Two of these carry a transformer's neutral busbar on its earthed frame and insulate one from the other; in a fault the site's connection pushes the bar sideways with 1,050 N, which either support may have to take alone. Each stands between an upright steel tab 50 mm wide and the copper bar, 8 mm thick, whose facing surfaces are 50 mm apart; the bar's sleeve is cut away over a 41 mm circle, and an M10 bolt comes in on the common axis from each side, into a knurled brass insert of 16 mm diameter and 22 mm length with a groove 4 mm wide and 1 mm deep round its middle. Dry indoor air, some dust and 1,000 pieces a year are to be expected.

An insulator with a metal thread at each end calls for a body cast round its inserts. I choose epoxy, gelled under pressure in a closed mould.

The body is a cylinder 50 mm long, to fill the gap, and 40 mm in diameter, to seat inside the bared circle on the bar. The inserts' pockets are 22 mm deep, so 6 mm of solid resin separates the two brass ends. Resin also fills each insert's groove and keeps it from pulling out.

Three half-round grooves of 2 mm radius lengthen the surface path along which dust could conduct. They cost strength, so I check the lowest, 12.5 mm above the tab, where 36 mm of diameter is left round the insert. The push acts 41.5 mm further out, at the bar's middle: 1,050 × 41.5 / 4,400 = 10 MPa, which is low for cast epoxy.

The mould parts along the axis, so the grooves release without slides. The outer edges are rounded to 1 mm against chipping.

CAD program (CadQuery, mm):

```python
"""Neutral standoff."""

import cadquery as cq

STANDOFF_L = 50
STANDOFF_D = 40
LV_GROOVE = 4
LV_INSERT_D = 16
LV_INSERT_L = 22
KEY_W = 4
KEY_DEPTH = 1
INSERT_CHAMFER = 1


def insert_blank(d, length):
    """A cast-in insert before drilling, its face at z = 0. Its groove keys it in the resin against the pull, its knurl against the torque."""
    groove = (
        cq.Workplane("XY", origin=(0, 0, -(length + KEY_W) / 2))
        .circle(d / 2 + KEY_DEPTH)
        .circle(d / 2 - KEY_DEPTH)
        .extrude(KEY_W)
    )
    return (
        cq.Workplane("XY")
        .circle(d / 2)
        .extrude(-length)
        .faces("<Z")
        .edges()
        .chamfer(INSERT_CHAMFER)
        .cut(groove)
    )


FLIP = cq.Location((0, 0, 0), (1, 0, 0), 180)
STANDOFF_INSERTS = [FLIP, cq.Location((0, 0, STANDOFF_L))]
d = STANDOFF_D
inserts = STANDOFF_INSERTS

profile = (
    cq.Sketch()
    .push([(d / 4, STANDOFF_L / 2)])
    .rect(d / 2, STANDOFF_L)
    .reset()
    .push([(d / 2, k * STANDOFF_L / 4) for k in (1, 2, 3)])
    .circle(LV_GROOVE / 2, mode="s")
    .reset()
    .vertices(">X")
    .fillet(1)
    .reset()
)

post = cq.Workplane("XZ").placeSketch(profile).revolve(360, (0, 0, 0), (0, 1, 0))

blank = insert_blank(LV_INSERT_D, LV_INSERT_L).val()
for place in inserts:
    post = post.cut(cq.Workplane(obj=blank.moved(place)))

result = post
```
